Two nuts under a prosthetic foot must not turn between yearly services, whatever the walking does to them. Design the piece that locks them.

The datum is the underside of a steel plate, with an M3 tapped hole at its centre. The nuts sit 11 mm either side of that hole. They are 10 mm across flats and 5 high, each on a round washer 14 mm across that holds it 1.75 mm off the plate. A technician tightens each to 5 N m and may then turn it a little further, to 7 at most, so they can end up at almost any angle.

Everything lies in a round recess 43 mm across, and the ground is 9 mm below the plate. Mud and water get in. The lock must come off with one small hand tool. We need 3,000 a year.

One flat piece goes over both nuts, so each keeps the other from turning. Its holes have twelve points, which fit a nut every 30 degrees. The technician only ever turns a nut onward by less than that to make it fit. The holes have 0.2 mm of play across the flats, and lead-ins on the side that meets the nuts.

The body is 3.5 mm thick, with 2 mm of wall at the corners. It is 38 mm long and 16 wide, so it fits the recess. A 7 mm boss, 2 mm high, passes between the washers, which are 8 mm apart, and stands on the plate. One M3 screw through it clamps plastic to steel without touching the washers. Nylon creeps, so that clamp slackens in time; the screw goes in with thread lock, or walking could work it out and free the nuts.

Glass-filled nylon doesn't rust and is stiff enough for the points. It is injection moulded flat, which gives the twelve-point holes without any cutting.

CAD program (OpenSCAD, mm):

```openscad
// Bridge. Its twelve-point holes go over both nuts, so that neither can turn; a screw holds its boss to the plate.
//
// The origin is in the middle of the face toward the ground; z points up to the plate, whose underside is at z = 5.5.

$fn = 96;
eps = 0.01;

HOLE_PITCH = 22;
EDGE_BREAK = 0.3;
NUT_AF = 10;
BRIDGE_H = 3.5;
BRIDGE_WALL = 2;
BRIDGE_PLAY = 0.2;
BRIDGE_LEAD = 0.8;
BRIDGE_HOLE = 3.4;
BRIDGE_BOSS_D = 7;  // it stands on the plate between the washers
BRIDGE_BOSS_H = 2;
BRIDGE_BOSS_R = 0.5;

corner = (NUT_AF + BRIDGE_PLAY) / sqrt(3);

module at_nuts() {
    for (x = [-HOLE_PITCH / 2, HOLE_PITCH / 2])
        translate([x, 0, 0]) children();
}

module body() {
    difference() {
        linear_extrude(BRIDGE_H)
            difference() {
                hull() at_nuts() circle(corner + BRIDGE_WALL);
                at_nuts()
                    for (turn = [0, 30])
                        rotate(turn) circle(corner, $fn = 6);
            }
        at_nuts()
            translate([0, 0, BRIDGE_H - 2 * BRIDGE_LEAD])
                cylinder(h = 2 * BRIDGE_LEAD + eps,
                         r1 = corner + EDGE_BREAK - 2 * BRIDGE_LEAD,
                         r2 = corner + EDGE_BREAK + eps);
    }
}

module boss() {
    r = BRIDGE_BOSS_D / 2;
    translate([0, 0, BRIDGE_H])
        rotate_extrude()
            polygon(concat(
                [[0, -eps], [r + BRIDGE_BOSS_R, -eps]],
                [for (i = [0 : 12])
                    let (a = 270 - i * 7.5)
                    [r + BRIDGE_BOSS_R * (1 + cos(a)), BRIDGE_BOSS_R * (1 + sin(a))]],
                [[r, BRIDGE_BOSS_H], [0, BRIDGE_BOSS_H]]
            ));
}

difference() {
    union() {
        body();
        boss();
    }
    translate([0, 0, -eps])
        cylinder(h = BRIDGE_H + BRIDGE_BOSS_H + 2 * eps, r = BRIDGE_HOLE / 2);
}
```
